This piece carries the idler pulley at the end of a pallet conveyor's belt. It turns with the pulley at 100 rpm in two ball bearings of 12 mm bore and 5 mm width.

Measured along the axis from the pulley's middle, the bearings lie from 13.9 to 18.9 mm on each side. The fork that holds them is 40 mm wide, and nothing may stand out of its faces. The pulley has a 12 mm bore, is 27.6 mm long, and has a radial M5 set screw at its middle.

The belt's spring loads the pulley with 300 N. The piece must slide in from the side, through bearings and pulley that are already in place. Make 42 a year for dry indoor use.

Sliding in through fitted bearings rules out a press fit. The diameter is therefore ground to 11.98 mm, 0.02 under the bores, and the bearings' inner rings are bonded to it.

The length is 40 mm, flush with the fork. A 0.4 mm chamfer at each end finds the bores. One flat, 10 mm long and about 1 mm deep, lies under the pulley's set screw. It gives the screw a flat seat, so the pulley can't turn on the shaft.

With 300 N at the middle and bearing centres 32.8 mm apart, the moment is 300 x 32.8 / 4 = 2,460 N mm. Even an 11 mm round would see only 19 MPa, so free-cutting steel is strong enough. Bright bar of 12 mm may already be under 11.98 mm, so 13 mm bar is turned to 12.2 mm, faced and chamfered, the flat is milled, and grinding comes last.

The part in build123d (millimetres):

```python
"""Idler shaft."""

from functools import cache
from build123d import *

def both(v):
    return -v, v


LEAD_IN = 0.4  # chamfer on the edges of turned pieces
RAIL_WIDE = 40
GAUGE = 178
TRACK_SHAFT = 12
TRACK_SHAFT_UNDER = 0.02
SHAFT_STUB = -RAIL_WIDE / 2 - 30
SHAFT_FLATS = {"idler": [both(5)], "lane": [(SHAFT_STUB, -RAIL_WIDE / 2 - 2), both(5)], "cross": [(SHAFT_STUB, -RAIL_WIDE / 2 - 2), both(5), (GAUGE - 5, GAUGE + 5)]}


def block(xs, ys, zs, mode=Mode.ADD):
    with Locations((min(xs), min(ys), min(zs))):
        Box(*(max(v) - min(v) for v in (xs, ys, zs)), align=Align.MIN, mode=mode)


def polygon(outline, plane=Plane.XY, radius=0):
    with BuildSketch(plane) as sketch:
        with BuildLine():
            Polyline(*outline, close=True)
        make_face()
        if radius:
            fillet(sketch.vertices(), radius)
    return sketch.sketch


def turn(outline, edge=LEAD_IN, mode=Mode.ADD):
    """Revolves (radius, z) points, listed anticlockwise, about Z; square outer corners get a lead-in."""
    points = []
    for a, b, c in zip(outline[-1:] + outline, outline, outline[1:] + outline[:1]):
        come, go = Vector(b) - Vector(a), Vector(c) - Vector(b)
        if edge and b[0] > 0 and min(come.length, go.length) > 3 * edge and come.normalized().cross(go.normalized()).Z > 0.99:
            points += [tuple(Vector(b) - come.normalized() * edge)[:2], tuple(Vector(b) + go.normalized() * edge)[:2]]
        else:
            points.append(b)
    revolve(polygon(points, Plane.XZ), Axis.Z, mode=mode)


def stepped(outside, inside=None, edge=LEAD_IN):
    """A turned body from (diameter, from z, to z) steps, listed upward, outside and inside."""
    inside = inside or [(0, outside[0][1], outside[-1][2])]
    rise = lambda steps: [(d / 2, z) for d, low, high in steps for z in (low, high)]
    turn(rise(outside) + rise(inside)[::-1], edge)


def track_shaft(low, high, flats):
    """A shaft along Z, with a flat over each (from z, to z) span."""
    with BuildPart() as p:
        stepped([(TRACK_SHAFT - TRACK_SHAFT_UNDER, low, high)])
        for span in flats:
            block((TRACK_SHAFT / 2 - 1, TRACK_SHAFT), both(TRACK_SHAFT), span, Mode.SUBTRACT)
    return p.part


@cache
def make_idler_shaft():
    return track_shaft(*both(RAIL_WIDE / 2), SHAFT_FLATS["idler"])


result = make_idler_shaft()
```
